- The inner half of a knee hinge, at the top of a calf rod. An outer disc on the thigh faces it.
- Datum: the hinge axis, and the face toward the outer disc.
- Pivot: a 10 mm shoulder screw with 11 mm of shoulder free on this side. Its head, 16 mm across and 7 mm high, must not stand out of the inner face.
- Bush: 10 x 12 mm, 10 mm long, with a flange 18 mm across and 1 mm thick between the discs. End play 0.2 mm.
- Calf rod: 12 mm, radial, 9 mm below the datum face, ending 11 mm from the axis.
- Stop: an 8 mm pin, 24 mm long, runs in the outer disc's groove at 21 mm radius. It sits 60 degrees counterclockwise from the rod, seen from the outer disc.
- Load: 115 N m against the stop if the controls fail.
- Wiped with disinfectant. 300 a year.

The rod sets the thickness. A 12.1 mm radial bore in an 18 mm disc leaves about 3 mm on each face.

The bush sits in a 12 mm bore from the outer face. A 17 mm recess, 8.2 mm deep from the other side, sinks the screw's head 1.2 mm below the surface. The rod's bore stops 2 mm short of that recess. Its floor is milled flat, because the point of a 118 degree drill would run on 3.6 mm and break into the recess. A 4 mm cross hole at 20 mm radius takes a spring pin that locks the rod, and retaining compound takes out the play.

The stop pin is pressed in through the full 18 mm. At 115 N m it takes 115 / 0.021 = 5.5 kN, and the hole's edge sees about 200 MPa, against about 275 MPa for 6061-T6. The 58 mm diameter leaves 4 mm outside the pin.

Nearly everything is round about one axis, so the disc is turned, then drilled, milled in the rod's bore, reamed and polished.

The model, in build123d:

```python
"""Knee disc. z = 0 is the inner face and z runs toward the outer disc, so the brief's datum face lies at z = 18."""

from math import cos, hypot, radians, sin
from build123d import *

SIDES = (-1, 1)  # near, far
PRESS = 0.02
LEAD_IN = 0.5
ROD_D = 12
CALF_ROD_SEAT = 11
CALF_ROD_PIN = 20
SEAT_SPARE = 0.5  # behind a pinned rod or tube, which its spring pin draws into line
KNEE_D = 58
KNEE_INNER_T = 18
STOP_PIN_R = 21
STOP_PIN_ANGLE = 240
STOP_PIN_D = 8
SENSOR_HOLES = 36
SENSOR_ANGLE = 210
PIVOT_L = 16  # shoulder length, +0.25 / 0
PIVOT_BUSH_D = 12
BUSH_FLANGE = 1
END_PLAY = 0.2
KNEE_PILOT = 5  # of the shoulder, seated in the outer disc; so deep that the screw's head stays clear of an angle sensor on the far knee
KNEE_GRIP = PIVOT_L - KNEE_PILOT


def polar(r, angle):
    return r * cos(radians(angle)), r * sin(radians(angle))


def frame(origin, x_dir, z_dir):
    return Plane(origin=origin, x_dir=x_dir, z_dir=z_dir).location


def radial(r, z, angle=0):
    """On the side of a round piece, looking out."""
    return Rot(0, 0, angle) * frame((r, 0, z), (0, 0, 1), (1, 0, 0))


DOWN = (Align.CENTER, Align.CENTER, Align.MAX)
PITCH = {3: 0.5, 4: 0.7, 5: 0.8, 6: 1, 8: 1.25, 10: 1.5}


def bore(d, depth):
    """A hole down from each current location."""
    Cylinder(d / 2, depth, align=DOWN, mode=Mode.SUBTRACT)


def countersink(d, size=LEAD_IN):
    """A 45 degree lead into a hole at each current location."""
    Cone(d / 2, d / 2 + size, size, align=DOWN, mode=Mode.SUBTRACT)


def seat(d, depth):
    bore(d, depth)
    countersink(d)


def tapped(d, depth):
    """A blind thread down from each current location, with the room that the tap needs."""
    bore(d, depth)
    bore(d - PITCH[d], depth + 2 * PITCH[d])


def chamfered(profile):
    """The corners of an outline; a third number breaks that corner."""
    corners = []
    for before, (r, z, *size), after in zip(profile[-1:] + profile[:-1], profile, profile[1:] + profile[:1]):
        if not size:
            corners.append((r, z))
        for other in (before, after) * len(size):
            share = size[0] / hypot(other[0] - r, other[1] - z)
            corners.append((r + (other[0] - r) * share, z + (other[1] - z) * share))
    return corners


def turned(profile):
    """An outline of radii and heights, revolved about z."""
    with BuildPart() as piece:
        with BuildSketch(Plane.XZ):
            with BuildLine():
                Polyline(chamfered(profile), close=True)
            make_face()
        revolve(axis=Axis.Z)
    return piece.part


KNEE_INNER_SEAT = KNEE_INNER_T + BUSH_FLANGE + END_PLAY - KNEE_GRIP
KNEE_INNER_PROFILE = [(8.5, 0, 0.5), (KNEE_D / 2, 0, 1.5), (KNEE_D / 2, KNEE_INNER_T, 0.5), (PIVOT_BUSH_D / 2, KNEE_INNER_T, 0.3), (PIVOT_BUSH_D / 2, KNEE_INNER_SEAT), (8.5, KNEE_INNER_SEAT)]
SENSOR_SCREWS = [Pos(*polar(SENSOR_HOLES / 2, -SENSOR_ANGLE + k * 90)) * Rot(180, 0, 0) for k in SIDES]
hand = 1

with BuildPart() as disc:
    add(turned(KNEE_INNER_PROFILE))
    with Locations(radial(KNEE_D / 2, KNEE_INNER_T / 2, 180)):
        bore(ROD_D + 0.1, KNEE_D / 2 - CALF_ROD_SEAT + SEAT_SPARE)
    with Locations((-CALF_ROD_PIN, 0, KNEE_INNER_T)):
        seat(4, KNEE_INNER_T)
    with Locations((*polar(STOP_PIN_R, hand * STOP_PIN_ANGLE), KNEE_INNER_T)):
        seat(STOP_PIN_D - PRESS, KNEE_INNER_T)
    if hand < 0:
        with Locations(*SENSOR_SCREWS):
            tapped(3, 7)

result = disc.part
```
